Base and back of a 2.1 kg bench syringe pump, 1,000 a year, wiped with ethanol. Millimetres from the left rear corner (seen from behind) at bench level: x along, y forward, z up.

- Feet, 6 high, M3: x 20 and 206, y 20 and 142.
- Circuit board, underside z 18, M3 at (56, 18), (120, 18), (153, 18), (198, 18), (45, 76), (190, 76). Beeper beneath it at (54, 52).
- Through the back (x, z): 6 round jack (43.5, 25.1); 12 x 11 socket (103.5, 25.1); plug needing 8 (169, 26.1); 9.5 x 16 rocker (185.5, 29.5).
- Cover: end walls' inner faces x 2 and 224. M3 screws hold at y 7, z 49 and pass through at y 128, z 53 to brackets starting at x 4.1 and 221.9. Foam strip presses down at z 92, y 9.5 to 13.5.
- Front panel: foot at z 7.5, M3 from below at x 40 and 186, y 163; slope's underside y + z = 189.

Floor, back and sides carry holes that must agree with one another, so I cut them in one flat blank and fold it. At 1,000 a year, laser and brake need no dedicated die. The sheet is 1.5 mm 5052-H32 aluminium, which bends at a 1.5 mm radius and takes powder coat.

The floor turns up into the rear wall and into a cheek at each end. The cheeks stand at x 2.3 to 3.8, which leaves about 0.3 mm on either side for paint. Their front corners are cut off at an angle to stay under the sloping panel.

The rear wall's top folds forward to y 14.5 and gives the foam strip a ledge. Openings for the jack, socket and rocker are 1 mm larger than the parts, because the board's position and the bends both scatter.

Feet, board and rear side screws get 4.2 mm holes for clinch hardware; screws that only pass through get 4 mm. Seven 3 mm holes let the beeper be heard. Slots beside the bends keep the wall's rounded corners from tearing.

The model, in CadQuery:

```python
"""Chassis."""

import math
import cadquery as cq

LENGTH, DEPTH = 226, 174
FLOOR_Z = 6
WALL_Z = 92
SHEET, BEND_R, RELIEF = 1.5, 1.5, 1.2
OUTER_R = BEND_R + SHEET
SLOPE_Y = 99
EAR_R = 3  # a relief slot parts each rounded wall corner from the bend
REAR_LEDGE = 14.5
LEDGE_FULL = 4
LEDGE_IN = 2.5
END_X = 0.5
GAP = 0.5
LAP_PLAY = 0.3  # room for two coats of powder between lapped walls
CHEEK_X = END_X + SHEET + LAP_PLAY  # the floor turns up inside each end wall
CHEEK_Y, CHEEK_Z = 152, 58
FLOOR_X, FLOOR_Y = CHEEK_X + OUTER_R, DEPTH - OUTER_R
TOE_SCREW_Y = 163
TOE_SCREW_X = (40, LENGTH - 40)
REAR_SCREW, FRONT_SCREW = (7, 49), (128, 53)
FEET = [(x, y) for x in (20, LENGTH - 20) for y in (20, 142)]
CLINCH_HOLE = 4.2
CASE_CLEAR = 4  # the case screws' holes take up the scatter of the bends
BOARD_T = 1.6
BOARD_POST = 12
BOARD_Z = FLOOR_Z + BOARD_POST
BOARD_TOP = BOARD_Z + BOARD_T
BOARD_HOLES = [(x, 18) for x in (56, 120, 153, 198)] + [(x, 76) for x in (45, 190)]
PEDAL_X, PEDAL_H, PEDAL_D = 43.5, 5.5, 6  # 3.5 mm phone jack
USB_X, USB_W, USB_H = 103.5, 12, 11  # USB type B
DC_X = 169
DC_H = 6.5
DC_HOLE = 8
ROCKER_X = 185.5
ROCKER_Z = 29.5
ROCKER_W = 9.5
ROCKER_R = 8
PANEL_PLAY = 1
BEEPER, SOUND_D, SOUND_R = (54, 52), 3, 4.5  # under the board, over holes in the floor
INNER_SLOPE = SLOPE_Y + WALL_Z - (SHEET + GAP) * math.sqrt(2)  # y + z along the edges under the front panel


def bent(plane, corner, width, height):
    """Section of a bent sheet, from the outer corner of the bend; a negative height turns down."""
    s = math.copysign(1, height)
    outer = OUTER_R * (1 - math.sqrt(0.5))
    inner = OUTER_R - BEND_R * math.sqrt(0.5)
    return (
        plane.center(*corner)
        .moveTo(width, 0)
        .lineTo(OUTER_R, 0)
        .threePointArc((outer, s * outer), (0, s * OUTER_R))
        .lineTo(0, height)
        .lineTo(SHEET, height)
        .lineTo(SHEET, s * OUTER_R)
        .threePointArc((inner, s * inner), (OUTER_R, s * SHEET))
        .lineTo(width, s * SHEET)
        .close()
    )


def ear_outline(top, bend_z):
    """A wall seen square on: its rounded corners hang beside the bottom bend."""
    half = [(0, top), (0, FLOOR_Z), (FLOOR_X - RELIEF, FLOOR_Z), (FLOOR_X - RELIEF, bend_z + SHEET / 2),
            (FLOOR_X, bend_z + SHEET / 2), (FLOOR_X, bend_z)]
    return half + [(LENGTH - x, z) for x, z in reversed(half)]


CHEEK = [(4.2, FLOOR_Z), (4.2, 13), (SHEET + GAP, 15.5), (SHEET + GAP, CHEEK_Z), (INNER_SLOPE - CHEEK_Z, CHEEK_Z),
         (CHEEK_Y, INNER_SLOPE - CHEEK_Y), (CHEEK_Y, FLOOR_Z)]

cheek_outline = (
    cq.Workplane("YZ")
    .polyline(CHEEK).close()
    .extrude(FLOOR_X + 1)
    .copyWorkplane(cq.Workplane("YZ"))
    .pushPoints([REAR_SCREW]).circle(CLINCH_HOLE / 2)
    .pushPoints([FRONT_SCREW]).circle(CASE_CLEAR / 2)
    .cutBlind(FLOOR_X + 1)
)
cheek = (
    bent(cq.Workplane("XZ"), (CHEEK_X, FLOOR_Z), OUTER_R + 1, CHEEK_Z - FLOOR_Z)
    .extrude(-CHEEK_Y)
    .intersect(cheek_outline)
)

wall_outline = (
    cq.Workplane("XZ")
    .polyline(ear_outline(WALL_Z, FLOOR_Z + OUTER_R)).close()
    .extrude(-REAR_LEDGE)
    .edges("|Y and <Z").edges("<X or >X").fillet(EAR_R)
)
# The rear wall and its ledge, with the socket openings cut through at their x and z.
rear = (
    bent(cq.Workplane("YZ"), (0, WALL_Z), REAR_LEDGE, FLOOR_Z - WALL_Z)
    .extrude(LENGTH)
    .intersect(wall_outline)
    .copyWorkplane(cq.Workplane("XZ"))
    .pushPoints([(PEDAL_X, BOARD_TOP + PEDAL_H)]).circle((PEDAL_D + PANEL_PLAY) / 2)
    .pushPoints([(USB_X, BOARD_TOP + USB_H / 2)]).rect(USB_W + PANEL_PLAY, USB_H + PANEL_PLAY)
    .pushPoints([(DC_X, BOARD_TOP + DC_H)]).circle(DC_HOLE / 2)
    .pushPoints([(ROCKER_X, ROCKER_Z)]).rect(ROCKER_W + PANEL_PLAY, 2 * ROCKER_R + PANEL_PLAY)
    .cutBlind(-SHEET)
)
ledge_ends = (
    cq.Workplane("XY", origin=(0, LEDGE_FULL + REAR_LEDGE / 2, WALL_Z))
    .pushPoints([(0, 0), (LENGTH, 0)])
    .box(2 * LEDGE_IN, REAR_LEDGE, 2 * SHEET)
)
floor = (
    bent(cq.Workplane("YZ", origin=(FLOOR_X, 0, 0)), (0, FLOOR_Z), FLOOR_Y, OUTER_R + 1)
    .extrude(LENGTH - 2 * FLOOR_X)
)

chassis = (
    rear.cut(ledge_ends)
    .union(floor)
    .union(cheek)
    .union(cheek.mirror("YZ", (LENGTH / 2, 0, 0)))
    .copyWorkplane(cq.Workplane("XY", origin=(0, 0, FLOOR_Z)))
    .pushPoints(FEET + BOARD_HOLES).circle(CLINCH_HOLE / 2)
    .pushPoints([(x, TOE_SCREW_Y) for x in TOE_SCREW_X]).circle(CASE_CLEAR / 2)
    .cutBlind(SHEET)
    .copyWorkplane(cq.Workplane("XY", origin=(*BEEPER, FLOOR_Z)))
    .pushPoints([(0, 0)]).circle(SOUND_D / 2)
    .polarArray(SOUND_R, 0, 360, 6).circle(SOUND_D / 2)
    .cutBlind(SHEET)
)

result = chassis
```
